Two drive motors lie on either side of the middle of a sealed hull, and the power electronics must sit above them. Design the carrier; 40 a year.

Datum: the hull floor, at the middle of four M4 threads at x ±107, y ±75. The motors fill x ±76, up to 86 mm above the floor. The carrier goes in from above through an opening 236 mm wide.

It holds two motor drivers at (±60, -46), each with two M4 screws 94 mm apart along y; a contactor at (0, -72) and a fuse at (0, -16), each with two M4 screws 44 mm apart along y; and a circuit board of 170 x 84 mm centred at (0, 56), on six press-in posts for 4.2 mm holes at x 0 and ±80, 37 mm either side of its middle. All this weighs about 1 kg. Expect shaking, but no water.

A bridge over the motors does the job, so I bend one from 2 mm 5052-H32 sheet: a flat top, two upright legs and two feet, four bends in all. At 1 kg of load the legs need no ribs, and inside a dry hull the sheet stays bare.

The top stands 96 mm above the floor. Its underside clears the motors by 8 mm, which leaves room for nuts and screw ends under the drivers. The legs are 188 mm apart outside, 16 mm clear of the motors on each side.

The feet reach out to 232 mm, so the tray drops through the 236 mm opening, and their screws lie outside the legs where a long driver reaches them from above. At 204 mm long, the top holds the drivers and the board one behind the other. Screw holes are 4.5 mm; the six for the posts are 4.2 mm.

CAD program (build123d, mm):

```python
"""Tray."""

from math import acos, radians, sin, tan
from build123d import *

CLEAR = {3: 3.4, 4: 4.5, 5: 5.5, 6: 6.6, 8: 9.0, 10: 11.0}
SIDES = (-1, 1)  # left, right
UP = (0, 0, 1)
DOWN = (0, 0, -1)
FRONT = (0, 1, 0)
RIGHT = (1, 0, 0)
HULL_BOTTOM = 80
HULL_T = 4
FLOOR_TOP = HULL_BOTTOM + HULL_T
POST_D = 4.2
TRAY_Y, TRAY_L, TRAY_X, TRAY_TOP, TRAY_FOOT, THIN_T = 158, 204, 94, 180, 22, 2
TRAY_SCREWS = [(s * 107, TRAY_Y + v) for s in SIDES for v in (-75, 75)]  # reached through the lid's opening with a 200 mm hex driver
DRIVER_AT = [(s * 60, 112) for s in SIDES]
DRIVER_HOLES = 94
CONTACTOR_AT, FUSE_AT, SMALL_HOLES = (0, 86), (0, 142), 44
MAIN_BOARD_Y = 214
MAIN_BOARD = (170, 84)
BOARD_EDGE = 5


def rounded_edges(corners, closed=True):
    """Lines and arcs through corners (x, y) or (x, y, radius)."""
    points, knots = [Vector(*c[:2]) for c in corners], []
    for k, (corner, p) in enumerate(zip(corners, points)):
        if len(corner) < 3 or not corner[2]:
            knots.append((p, None, p))
            continue
        a, b = (points[k - 1] - p).normalized(), (points[(k + 1) % len(points)] - p).normalized()
        half = acos(a.dot(b)) / 2
        reach = corner[2] / tan(half)
        knots.append((p + a * reach, p + (a + b).normalized() * corner[2] * (1 / sin(half) - 1), p + b * reach))
    edges = []
    for k, (start, middle, end) in enumerate(knots):
        if middle is not None:
            edges.append(Edge.make_three_point_arc(start, middle, end))
        if (closed or k + 1 < len(knots)) and (end - knots[(k + 1) % len(knots)][0]).length > 1e-6:
            edges.append(Edge.make_line(end, knots[(k + 1) % len(knots)][0]))
    return edges


def outline(corners):
    return Face(Wire(rounded_edges(corners)))


def folded(corners, thickness):
    """Section of a bent sheet. corners: one face of it, (x, y, inside radius); the metal lies to the left of the way."""
    points = [Vector(*c[:2]) for c in corners]
    ways = [(b - a).normalized() for a, b in zip(points, points[1:])]
    near, far = [], []
    for k, p in enumerate(points):
        before, after = ways[max(k - 1, 0)], ways[min(k, len(ways) - 1)]
        across = Vector(-(before + after).Y, (before + after).X) * (thickness / (1 + before.dot(after)))
        r, turns_left = corners[k][2] if len(corners[k]) > 2 else 0, before.cross(after).Z > 0
        near.append((p.X, p.Y, r and r + thickness * turns_left))
        far.append((p.X + across.X, p.Y + across.Y, r and r + thickness * (not turns_left)))
    return outline(near + far[::-1])


def hat(half, height, foot, thickness, lean=0):
    """Section of a hat standing on y = 0: half its width over the crown, its height and the reach of its feet."""
    knee = half + (height - thickness) * tan(radians(lean))
    right = [(foot, thickness), (knee, thickness, thickness), (half, height, thickness)]
    return folded(right + [(-c[0], *c[1:]) for c in right[::-1]], thickness)


def facing(point, way, x_dir=None):
    """A place whose z axis points that way."""
    return Location(Plane(point, x_dir=x_dir or (FRONT if abs(way[0]) > 0.9 else RIGHT), z_dir=way))


def pin(points, d, length, way=UP, mode=Mode.ADD):
    """Round bosses that start at the points."""
    with Locations(*[facing(p, way) for p in points]):
        Cylinder(d / 2, length, align=(Align.CENTER, Align.CENTER, Align.MIN), mode=mode)


def drill(points, d, depth, way=DOWN):
    pin(points, d, depth, way, Mode.SUBTRACT)


def board_holes(size):
    return [(u * (size[0] / 2 - BOARD_EDGE), v * (size[1] / 2 - BOARD_EDGE)) for u in (-1, 0, 1) for v in SIDES]


UNIT_SCREWS = [(x, y + s * DRIVER_HOLES / 2) for x, y in DRIVER_AT for s in SIDES] + [(x, y + s * SMALL_HOLES / 2) for x, y in (CONTACTOR_AT, FUSE_AT) for s in SIDES]

height = TRAY_TOP - FLOOR_TOP
with BuildPart() as tray:
    with BuildSketch(Plane.XZ):
        add(hat(TRAY_X, height, TRAY_X + TRAY_FOOT, THIN_T))
    extrude(amount=TRAY_L / 2, both=True)
    drill([(x, y - TRAY_Y, THIN_T) for x, y in TRAY_SCREWS], CLEAR[4], THIN_T)
    drill([(x, y - TRAY_Y, height) for x, y in UNIT_SCREWS], CLEAR[4], THIN_T)
    drill([(x, y + MAIN_BOARD_Y - TRAY_Y, height) for x, y in board_holes(MAIN_BOARD)], POST_D, THIN_T)

result = tray.part
```
